The camera on our survey boat must lift off the deck as one unit with its clear dome. This cover carries both and keeps rain and waves out.

Datum is the dome's axis, x forward. The opening in the white cowl is a slot with end radii of 107.4 mm, centred at x = -127 and 0. The cover should lie flush. The cowl is arched: at the datum its skin is about 16 mm above the dome flange's seat, and it falls about 9 mm to the long sides, 17 mm to the cover's aft end and 7 mm to its fore end.

A ledge reaches 14 mm inward from the cover's edge, 6.3 mm below the outer skin. It carries foam tape 12 mm wide and 5 mm thick, which wants about a third of squeeze. Blind M3 threads, which let no water through, lie under it at 100 mm radius: at 90, 150, 210 and 270° about the aft centre, and at ±30 and ±90° about the datum.

The dome is 150 mm across, with a 164 x 2 mm flange. A 183 mm carrier clamps it from below with six M3 screws on a 174 mm circle, every 60° from 30°. The head weighs 0.7 kg. Yearly need: 150.

The cover has to be arched outside, flat under the dome, and stiff enough to press tape evenly between screws up to 127 mm apart. Sintered PA12 gives thick and thin areas in one piece, and 150 a year don't pay for a mould. It is painted to match the cowl.

The rim is 3 mm thick. At each screw a 6 mm boss stands 3.3 mm below it and lands on the ledge, so tightening can't crush the tape beyond 34 %.

Inside the ledge runs a rib 7 mm wide and 15 mm deep, 1.5 mm clear of it. It ends square 26 mm aft of the datum, where the carrier needs the room. From there the thick ring round the dome takes over. Between the ribs the skin is 2 mm, to save weight.

The dome passes through a 150.8 mm hole. A groove 1.5 mm deep holds a 2 mm O-ring against its flange, and six blind holes outside it take M3 inserts.

CAD program (CadQuery, mm):

```python
"""Oval cover. Carries the dome and the camera, and lifts off with them. A deep rib keeps its rim down between the screws, and a boss at each screw sets the tape's squeeze.
Drawn where it stands in the boat: the dome's axis is at x = 1094, and the seat of its flange at z = 378."""

import math
import cadquery as cq

COWL_WALL = 2
BOND = 0.15  # glue line between the deck's arch and the cowl that lies on it
FENDER_TOP = 220
DECK_SLOPE = 3.4
HATCH_AFT = 247
HATCH_Z = 319.5


def deck_z(x):
    return HATCH_Z + (x - HATCH_AFT) * math.tan(math.radians(DECK_SLOPE))


ROOF = [*((x, deck_z(x), y, fall, FENDER_TOP) for x, y, fall in ((-40, 262, 0.46), (247, 262, 0.5), (787, 256, 0.5), (845, 254, 0.46), (860, 254, 0.45))),
        (905, 354.5, 252, 0.38, 220), (950, 353.7, 250, 0.32, 220),
        *((x, 352.5 - 4 * (x - 1000) / 165, 246 - 34 * (x - 1000) / 165, 0.3, FENDER_TOP) for x in (990, 1000, 1165, 1175)),
        (1257, 336, 182, 0.3, 220), (1330, 318, 146, 0.3, 220), (1395, 297, 104, 0.3, 220), (1428, 291, 70, 0.3, 220),
        (1470, 262, 30, 0.3, 214), (1502, 239, 16, 0.3, 190), (1556, 208, 12, 0.3, 164)]
ARCH_STATIONS = [*range(802, 874, 8), *range(874, 1030, 12), 1030, 1048, 1070, *range(1094, 1360, 28), 1368, 1386, 1402, 1417, 1432]
ARCH = [(790, 0, 0, 20, 50), (802, 0, 0, 20, 54), (820, 6.5, 6.5, 26, 80), (842, 16.5, 16, 46, 114), (862, 19.5, 16, 92, 141), (889, 25, 16, 130, 165), (931, 32, 16, 160, 190),
        (954, 35.5, 14.5, 176, 204), (982, 38.5, 10, 201, 226), (1012, 40.5, 6, 219, 234), (1094, 42, 5, 206, 218), (1170, 39, 5, 190, 202), (1257, 40, 5, 162, 173),
        (1293, 38, 5, 146, 156), (1341, 29, 5, 120, 131), (1394, 13, 3, 86, 96), (1432, 0, 0, 48, 58), (1470, 0, 0, 18, 24), (1502, 0, 0, 9, 12), (1556, 0, 0, 7, 9)]
DOME_X = 1094
DOME_R = 75
DOME_FOOT = 378
OVAL_R = 107
OVAL_AFT = 967
OVAL_WALL, OVAL_RIB, OVAL_STOP = 3, (7, 15), 6  # its rim, the rib inside that, and the bosses round its screws
OVAL_RIB_END = 26  # the rib ends square this far aft of the dome's centre, where the carrier's room has thinned it to 2.7 mm
OVAL_LAP = 12
OVAL_SEAL = 3.3
OVAL_TOP = -COWL_WALL - BOND  # measured inward from the deck's skin: flush with the cowl
OVAL_SEAT = OVAL_TOP + OVAL_WALL + OVAL_SEAL
OVAL_SCREWS = [(OVAL_AFT + 100 * math.cos(math.radians(a)), 100 * math.sin(math.radians(a))) for a in (90, 150, 210, 270)] + \
              [(DOME_X + 100 * math.cos(math.radians(a)), 100 * math.sin(math.radians(a))) for a in (-90, -30, 30, 90)]
CRADLE_R = 91.5
CRADLE_BOLTS = 174


def along(rows, x):
    """The row at x, on fair curves that pass through the given rows and never overshoot them."""
    k = min(max(sum(r[0] <= x for r in rows) - 1, 0), len(rows) - 2)

    def rate(j, i):
        j = min(max(j, 0), len(rows) - 2)
        return (rows[j + 1][i] - rows[j][i]) / (rows[j + 1][0] - rows[j][0])

    def slope(j, i):
        p, q = rate(j - 1, i), rate(j, i)
        return 2 * p * q / (p + q) if p * q > 0 else 0

    a, b = rows[k], rows[k + 1]
    h = b[0] - a[0]
    t = (x - a[0]) / h
    return [(1 + 2 * t) * (1 - t) ** 2 * a[i] + t * t * (3 - 2 * t) * b[i] + h * t * (1 - t) * ((1 - t) * slope(k, i) - t * slope(k + 1, i)) for i in range(1, len(a))]


def strakes(port):
    """Both sides of a section from its port corners (y, z, ease): straights, and a parabola round each corner. Points are y + zj."""
    corners = [(-y, z, ease) for y, z, ease in port[::-1]] + port
    points = [complex(y, z) for y, z, _ in corners]
    out, last = [], points[0]
    for before, here, after, (*_, ease) in zip(points, points[1:], points[2:], corners[1:]):
        a, b = (here + (p - here) * min(ease / abs(p - here), 0.47) for p in (before, after))
        out += [[last, a], [a, here, b]]
        last = b
    return [*out, [last, points[-1]]]


def bezier(poles, t):
    while len(poles) > 1:
        poles = [a + (b - a) * t for a, b in zip(poles, poles[1:])]
    return poles[0]


def frame(section, x, inset, lid, flat=False):
    """The wire at station x, inset from the lines square to the skin, and closed at the height lid."""
    edges, ends = [], []
    for poles, aft, fore in zip(section(x), section(x - 0.01), section(x + 0.01)):
        steps = (1, 4, 8, 12)[len(poles) - 2]
        points = []
        for t in (k / steps for k in range(steps + 1)):
            way = bezier(poles, t + 1e-4) - bezier(poles, t - 1e-4)
            inward = 1j * way / abs(way) * (1 if lid > poles[0].imag else -1)
            slope = ((bezier(fore, t) - bezier(aft, t)) / 0.02 / inward).real
            square = math.hypot(1, slope)
            p = bezier(poles, t) + inward * inset * (square if flat else 1 / square)
            points.append(cq.Vector(x if flat else x - inset * slope / square, p.real, p.imag))
        points[0] = ends[-1] if ends else points[0]
        ends += [points[0], points[-1]]
        edges.append(cq.Edge.makeSpline(points, parameters=list(range(steps + 1))) if steps > 1 else cq.Edge.makeLine(*points))
    rim = [ends[-1], cq.Vector(x, ends[-1].y, lid), cq.Vector(x, ends[0].y, lid), ends[0]]
    return cq.Wire.assembleEdges(edges + [cq.Edge.makeLine(a, b) for a, b in zip(rim, rim[1:])])


def faired(section, stations, inset, lid):
    """The solid lofted through the frames."""
    return cq.Solid.makeLoft([frame(section, x, inset, lid, x in (stations[0], stations[-1])) for x in stations])


def arch(x):
    crown, rise, edge, foot = along(ARCH, x)
    top = along(ROOF, x)[0]
    return [(0.3 * edge, top + crown, 99), (0.72 * edge, top + rise + 0.55 * (crown - rise), 99), (edge, top + rise, 9), (foot, top, 9)]


def cowl_section(x):
    return strakes(arch(x) + [(along(ARCH, x)[3] + 30, along(ROOF, x)[0], 0)])


def cowl_body(inset):
    return cq.Workplane(obj=faired(cowl_section, ARCH_STATIONS, inset, 260))


def on_arch(skin, x, y):
    """The plane on the deck's arch, square to its skin."""
    inside = cq.Edge.makeLine(cq.Vector(x, y, 500), cq.Vector(x, y, 300)).intersect(skin)
    point = max((v.Center() for v in inside.Vertices()), key=lambda p: p.z)
    normal = skin.facesIntersectedByLine((x, y, 500), (0, 0, -1))[0].normalAt(point)
    return cq.Plane(point, xDir=cq.Vector(normal.z, 0, -normal.x), normal=normal)


def oval(grown=0.0):
    """An upright block with the oval cover's outline, grown by a distance."""
    r = OVAL_R + grown
    return (
        cq.Workplane("XY", origin=((OVAL_AFT + DOME_X) / 2, 0, 330))
        .slot2D(DOME_X - OVAL_AFT + 2 * r, 2 * r)
        .extrude(90)
    )


def oval_band(inner, outer):
    """A strip along the oval cover's edge, between two distances from it."""
    return oval(outer).cut(oval(inner))


width, depth = OVAL_RIB
under = cowl_body(OVAL_TOP + OVAL_WALL)
skin = cowl_body(0).val()
screws = [on_arch(skin, *p) for p in OVAL_SCREWS]
centre = cq.Workplane("XY", origin=(DOME_X, 0, DOME_FOOT))
pocket = oval(CRADLE_R - OVAL_R - width).cut(
    cq.Workplane("XY", origin=(DOME_X, 0, 320)).circle(CRADLE_R - 1).extrude(110)
)

cover = (
    cowl_body(OVAL_TOP)
    .intersect(oval())
    .cut(under.translate((0, 0, -depth)))
    .cut(under.intersect(oval_band(CRADLE_R - OVAL_R, OVAL_LAP)))
    .cut(cowl_body(-BOND).intersect(pocket))
)
for place in screws:
    cover = cover.union(cq.Workplane(place).circle(OVAL_STOP / 2).extrude(-OVAL_SEAT))

cover = (
    cover
    .cut(centre.circle(CRADLE_R + 1).extrude(-depth))
    .cut(centre.moveTo(-OVAL_RIB_END / 2, 0).rect(OVAL_RIB_END, 2 * (CRADLE_R + 2)).extrude(-depth))
    .cut(centre.circle(DOME_R + 0.4).extrude(40))
    .cut(centre.circle(79.7).circle(77).extrude(1.5))  # O-ring groove
    .cut(centre.polarArray(CRADLE_BOLTS / 2, 30, 360, 6).circle(4 / 2).extrude(5.5))
)
for place in screws:
    cover = cover.cut(cq.Workplane(place).circle(3.4 / 2).extrude(8, both=True))

result = cover
```
